Design the right-hand panel of a solvent bottle tray. It hides the tub and is where the user's hand grips to lift. Positions in mm: x from the tray's centre line, y from its rear, z from the bench.

- Below: a foot with its rim at z 219, inner face at x 160. Air slots in this rim from y 36 to 321 must stay open.
- Above: the tub's outer rim starts at z 270, inner face also at x 160. Foot and tub are screwed together after the panel is in place; the panel gets no screws.
- Inside: the tub's wall, at x 155.0 at z 256 and x 154.6 at z 232.
- Front: a panel meets it at y 422, flush at x 172.5, with a finger pad of radius 15 at z 244.5 lying in the side face.
- Two taped plates, 55 × 39, need flat ground outside at (y, z) = (66, 248) and (174, 248).
- Lifting with full bottles: 37 N a hand.
- Output: 2,000 trays a year.

With no screws allowed, the panel is caught between its neighbours. Tabs 1.5 mm thick reach 6 mm behind the rims of foot and tub, so it cannot fall outward. The upper tab runs almost the full length. The lower one is split, and leaves y 32 to 325 free for the foot's air slots.

Nothing at the rims stops the panel from moving inward when a hand squeezes it. Three ribs do that, at y 60, 210 and 360. They are 24 mm high and end 0.1 to 0.5 mm from the tub's sloping wall, so the grip bears on the tub.

The rest is a plain shell, 422 × 50.8 mm and 14.4 mm deep, with 2.5 mm walls and a flat outside for the plates. It is moulded in PC-ABS with 1 degree of draft and opens toward the tub, so ribs and tabs leave the mould with it. The D-shaped eye in the rear end, 1 mm deep with a window of 2.4 × 3 mm, faces backward and would lock the panel in the mould; it needs a slide, which also shapes the lobe below it. A notch of radius 15.3 mm in the front edge clears the finger pad by 0.3 mm.

The part in OpenSCAD (millimetres):

```openscad
// Right tray side.

$fn = 96;

DEPTH = 420;
OUT = 172.5;
FACE = 422;
WALL = 2.5;
DRAFT = 1;
LAND = 3;
SEAM = 158.1;  // tabs that tuck behind the rims
TAB = 1.5;
TAB_H = 6;
TRAY_SIDE_Z = [219.1, 269.9];
TRAY_MID = (TRAY_SIDE_Z[0] + TRAY_SIDE_Z[1]) / 2;
TRAY_PAD_R = 15;
TUB_INSET = [7, 4.5];
EPS = 0.01;


module block(x, y, z) {
    translate([x[0], y[0], z[0]])
        cube([x[1] - x[0], y[1] - y[0], z[1] - z[0]]);
}

// A rectangular lug that narrows by the draft; its root reaches below z = 0.
module drafted(w, h, length, root) {
    w0 = w + 2 * root * tan(DRAFT);
    h0 = h + 2 * root * tan(DRAFT);
    shrink = 2 * (length + root) * tan(DRAFT);
    translate([0, 0, -root])
        linear_extrude(length + root, scale = [1 - shrink / w0, 1 - shrink / h0])
            square([w0, h0], center = true);
}

// One drafted corner, r at the foot, with its top edge rounded.
module corner(r, length, round_r, foot) {
    cy = length - round_r;
    cx = r - cy * tan(DRAFT) - round_r / cos(DRAFT);
    steps = 24;
    rotate_extrude()
        polygon(concat(
            [[0, -foot], [r, -foot], [r, 0]],
            [for (i = [0:steps])
                let (a = DRAFT + (90 - DRAFT) * i / steps)
                [cx + round_r * cos(a), cy + round_r * sin(a)]],
            [[0, length]]
        ));
}

module shell_form(w, h, length, inset = 0) {
    r = inset > 0 ? 1 : 2;
    round_r = inset > 0 ? 0.6 : 1.5;
    foot = inset > 0 ? EPS : 0;
    hull()
        for (x = [-1, 1], y = [-1, 1])
            translate([x * (w / 2 - inset - r), y * (h / 2 - inset - r), 0])
                corner(r, length - inset, round_r, foot);
}

module side_form(z, inset = 0) {
    translate([SEAM, FACE / 2, (z[0] + z[1]) / 2])
        rotate([90, 0, 90])
            shell_form(FACE, z[1] - z[0], OUT - SEAM, inset);
}

module lobe() {
    difference() {
        union() {
            circle(4.8);
            translate([-4.8, 0]) square([9.6, WALL - 0.1]);
        }
        translate([-5, WALL - 0.1]) square([10, 10]);
    }
}

// D-shaped eye sunk into the rear end; nothing turns in it
module mark() {
    circle(3);
    translate([-3, -3.5]) square([6, 3.5]);
}

module side_shell(z, pad_r, low_tabs) {
    pivot = [167.5, z[0] + 5];
    difference() {
        union() {
            side_form(z);
            block([SEAM, SEAM + TAB], [3.5, DEPTH - 3.5], [z[1] - 1, z[1] + TAB_H]);
            for (y = low_tabs)
                block([SEAM, SEAM + TAB], y, [z[0] - TAB_H, z[0] + 1]);
            translate([pivot[0], LAND, z[0]])
                rotate([90, 0, 0])
                    linear_extrude(LAND - 0.3) lobe();
        }
        side_form(z, WALL);
        block([SEAM - EPS, 160.5], [-EPS, LAND], [z[0] + WALL, z[1] - 5]);
        // finger notch
        translate([OUT - WALL - 0.3, FACE, (z[0] + z[1]) / 2])
            rotate([0, 90, 0])
                cylinder(r = pad_r + 0.3, h = 3);
        translate([pivot[0], 1, pivot[1]])
            rotate([90, 0, 0])
                linear_extrude(1 + EPS) mark();
        block([pivot[0] - 1.2, pivot[0] + 1.2], [-EPS, LAND], [pivot[1] - 1.5, pivot[1] + 1.5]);
    }
}


side_shell(TRAY_SIDE_Z, TRAY_PAD_R, [[3.5, 32], [325, DEPTH - 3.5]]);

// ribs on the tub
for (y = [60, 210, 360])
    translate([OUT - WALL, y, TRAY_MID])
        rotate([90, 0, -90])
            drafted(1.8, 24, TUB_INSET[0] + 7.9, 1);
```
